The work table of a 6 t press is a pair of beams, one in front of the uprights and one behind. Design the beam; 6,000 a year.

Measure from the middle of its back, the side facing the uprights.
- The uprights are 60 mm deep and the two backs stand 62 mm apart.
- It rests on two 15 mm pins, 183.5 to the left and right, which stick out 79 mm from the back.
- Two M10 bolts, 156 to the left and right, clamp the pair over spacers 20 mm across.
- Loose steel plates lie on top, across both beams. They bring 29.4 kN down close to the back, half of it 31 mm to each side of the middle.

It must not yield at 150% of this load. Users lift the table by hand to change its height, so keep it light.

A flat back against the uprights and a wide top for the plates suggest a channel with its flanges pointing away. It is S355, 80 × 45 × 6, sawn to 430 mm, so it reaches 31.5 mm past each pin's centre.

Bending gives 14.7 kN × 152 mm / 22.5 cm³ = 100 MPa. But the load comes down the web, 16 mm from the shear centre, so the channel also twists, and the stress roughly doubles. I estimate 229 MPa, or 343 at 150% against a yield of 355; a load test must confirm it. A 4 mm wall would save 1 kg a beam, but reaches 139 MPa in bending alone and about 480 with twist at 150%.

The bolts pass through two upright slots, 11 × 32 mm, milled in the web. The 20 mm spacers bear on the web on both sides of the slot. Powder coating keeps off the rust.

CAD program (OpenSCAD, mm):

```openscad
// Bed channel, drawn lying on its back: in the press Y is upright and Z points away from the uprights.

$fn = 96;
eps = 0.01;

BOLT_HOLE = 11;
BED_L = 430;
BED_H = 80;
BED_FLANGE = 45;
BED_WALL = 6;
TIE_X = 156;
SLOT_L = 32;

module slots() {
    for (x = [-TIE_X, TIE_X])
        translate([x, 0, -eps])
            linear_extrude(BED_WALL + 2 * eps)
                hull()
                    for (y = [-1, 1] * (SLOT_L - BOLT_HOLE) / 2)
                        translate([0, y])
                            circle(d = BOLT_HOLE);
}

module bed() {
    difference() {
        translate([-BED_L / 2, -BED_H / 2, 0])
            cube([BED_L, BED_H, BED_FLANGE]);
        translate([-BED_L / 2 - eps, -BED_H / 2 + BED_WALL, BED_WALL])
            cube([BED_L + 2 * eps, BED_H - 2 * BED_WALL, BED_FLANGE - BED_WALL + eps]);
        slots();
    }
}

bed();
```
